- Houses the two meshing gears at the roots of a pair of folding arms, and limits the arms' swing.
- Datum: midway between the gear axes, on the underside.
- Gears: axes 3.8 mm left and right; 8.4 mm over the teeth, 4.0 mm thick, 3.2 mm bore. They must stand 0.1 mm proud of the top, where a cover presses on them.
- Arms: 2.5 mm wire leaving each gear radially at mid-thickness. They swing from 0.9 degrees behind the line of the axes to 32 degrees ahead, and stop there.
- Two M2 x 0.4 screws from above, on the gear axes, pulling 84 N each. Their threads end 0.1 mm above the top.
- Brass bar behind: 5.4 mm high, face 2.7 mm behind the axes, with a recess 22.9 mm wide and 1.7 mm deep.
- Tooth load 109 N, at 20 degrees pressure angle.
- 1,000 a year.

I make the block as high as the bar, 5.4 mm. With 4.0 mm gears standing 0.1 mm proud, the floor comes to 1.5 mm. It is milled from C360 and its heel silver-soldered into the bar's recess; floor, posts and pocket are finished after that heat.

Each gear turns on a post left standing from the floor, 3.185 mm in diameter, so play is 0.015 mm. The screw runs through post and floor in 4.9 mm of thread, below a 2.1 mm lead-in that clears the end of its own thread. Tooth load on the post is 109 / cos 20° = 116 N at 2 mm above the floor: about 87 MPa at its foot, ignoring the screw.

The pocket follows the gears at 4.4 mm radius, 0.2 mm off the teeth, and the bar closes its back. The wavy front leaves about 0.8 mm of wall at its thinnest. A window on each side has flanks at -0.9 and 32 degrees, which stop the wire along its side.

CAD program (OpenSCAD, mm):

```openscad
// Pivot block.

$fn = 96;

FOLDED = -0.9;  // the stops, in degrees ahead of the line of the gear axes
OPEN = 32;
SETBACK = 2.7;  // from the pivots to the bar's face
BAR_H = 5.4;
EDGE_R = 0.5;
HOUSING = 1.7;  // depth to which the block is let into the bar
BLOCK_W = 17.4;
HEEL_W = BLOCK_W + 2 * SETBACK;  // the sides blend into the bar
WAIST = 4.5;
WAVE_R = 5;
WAVE_ANGLE = 22;
CORNER_R = 3.5;
FLOOR = 1.5;
POCKET_R = SETBACK + HOUSING;  // the bar is the pocket's rear wall
MODULE = 0.4;
TEETH = 19;
PINION_BORE = 3.2;
PIVOT_X = MODULE * TEETH / 2;
POST_D = PINION_BORE - 0.015;
LEAD_D = 2.1;  // the lead-in clears the end of the screw's thread
LEAD = 0.5;
SCREW_D = 2;
WIRE = 2.5;
PIVOTS = [[PIVOT_X, 0], [-PIVOT_X, 0]];
eps = 0.01;

function arc(centre, r, from, to) =
    let (n = ceil(abs(to - from) * $fn / 360))
    [for (i = [0:n])
        let (a = from + (to - from) * i / n)
        centre + r * [cos(a), sin(a)]];

// The plan of block and cover, which spread to width and reach over the bar by heel.
// The inset draws in the front, the sides and the flares, but not the heel.
function wavy_outline(width, heel, inset = 0) =
    let (
        run = WAVE_R * sin(WAVE_ANGLE),
        rise = WAVE_R * (1 - cos(WAVE_ANGLE)),
        front = WAIST + 2 * rise,
        side = BLOCK_W / 2,
        dip = arc([0, WAIST + WAVE_R], WAVE_R + inset, -90 - WAVE_ANGLE, -90 + WAVE_ANGLE),
        right = concat(
            arc([2 * run, front - WAVE_R], WAVE_R - inset, 90 + WAVE_ANGLE, 90),
            arc([side - CORNER_R, front - CORNER_R], CORNER_R - inset, 90, 0),
            arc([width / 2, 0], SETBACK + inset, 180, 270),
            [[width / 2, -SETBACK - heel]]
        )
    )
    concat(
        [for (i = [1:len(dip) - 2]) dip[i]],  // its ends belong to the crests
        right,
        [for (i = [len(right) - 1:-1:0]) [-right[i].x, right[i].y]]
    );

// The block before it is hollowed, with its lower edge rounded as far as the heel.
module body() {
    steps = $fn / 4;
    levels = concat(
        [for (i = [0:steps])
            let (a = 90 * i / steps)
            [EDGE_R * (1 - sin(a)), EDGE_R * (1 - cos(a))]],
        [[0, BAR_H]]
    );  // inset and height
    rings = [for (l = levels)
        [for (p = wavy_outline(HEEL_W, HOUSING, l[0])) [p.x, p.y, l[1]]]];
    n = len(rings[0]);
    top = len(rings) - 1;

    polyhedron(
        points = [for (ring = rings) each ring],
        faces = concat(
            [[for (j = [n - 1:-1:0]) j]],
            [for (i = [0:top - 1], j = [0:n - 1])
                let (k = (j + 1) % n)
                [i * n + j, i * n + k, (i + 1) * n + k, (i + 1) * n + j]],
            [[for (j = [0:n - 1]) top * n + j]]
        )
    );
}

function flank(angle, points) =
    [for (p = points)
        [PIVOT_X + p.x * cos(angle) - p.y * sin(angle),
         p.x * sin(angle) + p.y * cos(angle)]];

// Room for two pinions, and a window for each arm whose flanks are its stops.
module pocket_room() {
    shut = flank(FOLDED, [[0, -WIRE / 2], [HEEL_W / 2, -WIRE / 2]]);
    wide = flank(OPEN, [[HEEL_W / 2, WIRE / 2], [0, WIRE / 2]]);

    translate([0, 0, FLOOR])
        linear_extrude(BAR_H) {
            translate([-PIVOT_X - POCKET_R, -POCKET_R - eps])
                square([2 * (PIVOT_X + POCKET_R), POCKET_R + eps]);
            for (m = [0, 1])
                mirror([m, 0]) {
                    translate([PIVOT_X, 0])
                        circle(POCKET_R);
                    polygon(concat(shut, wide));
                }
        }
}

module posts() {
    for (p = PIVOTS)
        translate(p)
            cylinder(d = POST_D, h = BAR_H);
}

module screw_holes() {
    for (p = PIVOTS)
        translate(p) {
            translate([0, 0, -eps])
                cylinder(d = SCREW_D, h = BAR_H + 2 * eps);
            translate([0, 0, BAR_H - LEAD])
                cylinder(d = LEAD_D, h = LEAD + eps);
        }
}

difference() {
    union() {
        difference() {
            body();
            pocket_room();
        }
        posts();
    }
    screw_holes();
}
```
